This is the side wall of a guard over a 280 mm saw blade. Heights and rearward distances are from the spindle's axis, sideways ones from the blade's outer face.

- A rolled rim, radius 153 to 158, is welded to its inner face 19.5 out, from 10 degrees below the rear horizontal over the top to 127 degrees.
- A ceramic plate enters from the front, 61 to 93 high, and stops 90 behind the axis. Wide waste ends must pass outward under the wall.
- The spindle housing, radius 41.5, lies behind the wall. Its support reaches 63 to the rear.
- A slide plate, 50 below the axis, begins 50.5 out and may be tapped.
- A 4 mm stay, its underside 43 high, is welded on behind the housing.
- It must stop a 10 g segment at 37 m/s.
- 30 a year.

The wall has to cover the blade, yet let waste out and reach a footing behind the housing. It is an arch with one leg, laser-cut from 5 mm S235. A thrown segment carries 0.01 x 37²/2 = 7 J, modest for this thickness.

The outer edge follows the rim at radius 158. Below it, a throat opens up to 99 high and 96 to the rear, 6 beyond the work both ways. Its inner corner is rounded by 10.

The leg passes 46 behind the axis, 4.5 clear of the housing, and moves back to 66 lower down, so that its foot misses the support. There one fold turns a foot outward, 52 x 66, over the slide plate. Two 7 mm holes take M6 screws. The foot's sole is 49 below the axis, which leaves 1 mm for shims, so the weldment need not be exact. The edge under the stay is cut at the height of its underside, for welding.

CAD program (build123d, mm):

```python
"""Right blade hood. The piece's X runs outward from the wall's inner face, 19.5 out from the blade's outer face; Y runs to the rear and Z up, both from the spindle's axis."""

from functools import cache
from math import cos, radians, sin
from build123d import *

FRAME_TOP = 310
PAD_T = 22
PAD_TOP = FRAME_TOP + PAD_T
PLATE_T = 12
RAIL_Z = PAD_TOP + 44
INNER_Y = 148
SUPPORT_T = 30
BUSH_L = 70
CLIP_T = 2
BLOCK_UP = 34
BUFFER_T = 8  # rubber end buffer of the carriage that feeds the plate in
BUFFER_Y = BUSH_L / 2 + CLIP_T
CROSS_PLATE_T = 15
CROSS_PLATE_Z = RAIL_Z + BLOCK_UP
FRONT_Y = -390
FEED_ON = -INNER_Y - SUPPORT_T / 2 - FRONT_Y - BUFFER_Y - BUFFER_T
BED_T = 20
BED_Z = CROSS_PLATE_Z + CROSS_PLATE_T
BED_TOP = BED_Z + BED_T
WORK_Y = -160
WORK_D = 136
WORK_T = 32
SLIDE_Z = FRAME_TOP + PLATE_T
SLIDE_TOP = SLIDE_Z + PLATE_T
CENTRE_H = 50
SPINDLE_Z = SLIDE_TOP + CENTRE_H
SEAT_UP = 43
HOOD_X = 98
HOOD_W = 26
HOOD_R = 158
CHEEK_T = 5
HOOD_FROM, HOOD_TO = -10, 127  # degrees, from the rear over the top
THROAT_FROM, THROAT_R, THROAT_ROOM = -75, 10, 6  # the waste end of the plate passes under the cheek
THROAT_TO, THROAT_TOP = WORK_Y + WORK_D / 2 + FEED_ON + THROAT_ROOM, BED_TOP + WORK_T + THROAT_ROOM - SPINDLE_Z
CHEEK_X = HOOD_X + HOOD_W
HOOD_TAB_W = 46
HOOD_FOOT_Y, HOOD_FOOT_W, HOOD_FOOT_L, HOOD_SHIM = 66, 52, 66, (7, 13, 1)  # behind the housing, shimmed to the slide plate
HOOD_FOOT_Z = HOOD_SHIM[2] - CENTRE_H
HOOD_FOOT_ROOT = HOOD_FOOT_Z + 3 * CHEEK_T
HOOD_FOOT_BOLTS = [(178, HOOD_FOOT_Y + HOOD_FOOT_W / 2 + y) for y in (-14, 14)]
HOOD_FOOT_HOLES = [(x - CHEEK_X, y) for x, y in HOOD_FOOT_BOLTS]
HOOD_HOLE_D = 7  # for M6, coarse series


def outline(points, plane=Plane.XY):
    """A closed outline; a third number rounds that corner."""
    with BuildSketch(plane) as shape:
        Polygon(*[p[:2] for p in points], align=None)
        for u, v, radius in [p for p in points if len(p) == 3]:
            fillet(shape.vertices().sort_by_distance((u, v, 0))[0], radius)
    return shape.sketch


def polar(radius, angle):
    return radius * cos(radians(angle)), radius * sin(radians(angle))


def holes(places, d):
    with Locations(*places):
        Hole(d / 2)


def cheek(plane):
    """The side of a blade hood: it reaches over the work from a leg behind the housing."""
    rear, front, heel = polar(HOOD_R, HOOD_FROM), polar(HOOD_R, HOOD_TO), HOOD_FOOT_Y + HOOD_FOOT_W
    throat = [(THROAT_FROM, THROAT_TOP), (THROAT_TO, THROAT_TOP), (THROAT_TO, SEAT_UP), (HOOD_TAB_W, SEAT_UP)]
    leg = [(HOOD_TAB_W, 0), (HOOD_FOOT_Y, HOOD_FOOT_ROOT), (heel, HOOD_FOOT_ROOT), (heel + 2 * CHEEK_T, rear[1])]
    with BuildSketch(plane) as shape:
        with BuildLine():
            CenterArc((0, 0), HOOD_R, HOOD_FROM, HOOD_TO - HOOD_FROM)
            Polyline(front, *throat, *leg, rear)
        make_face()
        fillet(shape.vertices().sort_by_distance((THROAT_TO, THROAT_TOP, 0))[0], THROAT_R)
    return shape.sketch


@cache
def make_right_blade_hood():
    """The cheek beside the blade, with a foot bent out onto the slide plate."""
    t, sole, root = CHEEK_T, HOOD_FOOT_Z, HOOD_FOOT_ROOT
    foot = [(0, root), (0, sole, 2 * t), (HOOD_FOOT_L, sole), (HOOD_FOOT_L, sole + t), (t, sole + t, t), (t, root)]
    with BuildPart() as piece:
        extrude(cheek(Plane.YZ), t, dir=(1, 0, 0))
        extrude(outline(foot, Plane.XZ.offset(-HOOD_FOOT_Y)), HOOD_FOOT_W, dir=(0, 1, 0))
        holes(HOOD_FOOT_HOLES, HOOD_HOLE_D)
    return piece.part


result = make_right_blade_hood()
```
